Each of the two cabinets of a floor-standing machine needs a foot at its rear outer corner that also takes an M12 floor anchor. We need 300 a year, half of them for each hand.

Measure x backward from the cabinet's rear face and y outward from the machine's middle. The cabinet's sheet walls stand on the foot: inner face at y 425, outer face at y 668.5, lower edges 8 above the floor. A cross member stands behind the cabinet from x 0 to 100 and reaches out to y 570. On one side a box hangs on the rear face over y 577 to 657, 85 deep and from 205 to 435 above the floor, and the anchor hole must still be drilled straight down with the machine in place. Stay within x 130. The foot carries about 1 kN.

The walls' lower edges leave 8 mm, so the foot is a flat 8 mm plate of S235, laser cut and welded under them. It needs no bend.

It is L-shaped. One leg lies 60 mm under the cabinet across its full depth, y 425 to 668.5, so that three walls can be welded to it. The other runs 130 mm out behind as the anchor tab. The tab starts at y 572, which clears the cross member by 2 mm, and ends flush with the cabinet's outer face.

The anchor hole is 14 mm for an M12 and sits at x 105. Its near edge is at 98, so a long drill bit passes 13 mm behind the 85 mm deep box. The drill's chuck has to stay above the box, so the bit needs a free length of 435 mm plus the depth of the hole in the floor. The tab's free corners are rounded to 6 mm.

The plate has no upper or lower side, so the same piece turned over serves the other cabinet.

The part in FreeCAD (millimetres):

```python
"""Rear foot. z = 0 is the middle of the plate's thickness, 4 above the floor."""

import FreeCAD as App
import Part
from FreeCAD import Vector

LENGTH = 1520
WIDTH = 1340
COVER_T = 1.5
SKIN_T = 3
PLATE_T = 8
CAB_L = 1335
BAY = 425  # inner wall, from the middle
TOP_EDGE = 570  # outer end of the cross member, from the middle
OUT = WIDTH / 2 - COVER_T  # the cabinet's outer face, from the middle
FRONT_TAB = 55
ANCHOR_HOLE = 14
REAR_TAB, FOOT_LAP = LENGTH - CAB_L - FRONT_TAB, 60

inner = TOP_EDGE + 2
points = [(-FOOT_LAP, BAY), (0, BAY), (0, inner), (REAR_TAB, inner), (REAR_TAB, OUT), (-FOOT_LAP, OUT)]
outline = Part.makePolygon([Vector(x, y, -PLATE_T / 2) for x, y in points + points[:1]])
foot = Part.Face(outline).extrude(Vector(0, 0, PLATE_T))

corners = [
    e for e in foot.Edges
    if abs(e.CenterOfMass.x - REAR_TAB) < 1e-3 and abs(e.Length - PLATE_T) < 1e-3
]
foot = foot.makeFillet(2 * SKIN_T, corners)

hole = Part.makeCylinder(
    ANCHOR_HOLE / 2, PLATE_T + 2, Vector(REAR_TAB - 25, (inner + OUT) / 2, -PLATE_T / 2 - 1)
)
foot = foot.cut(hole)

result = foot
Part.show(result)
```
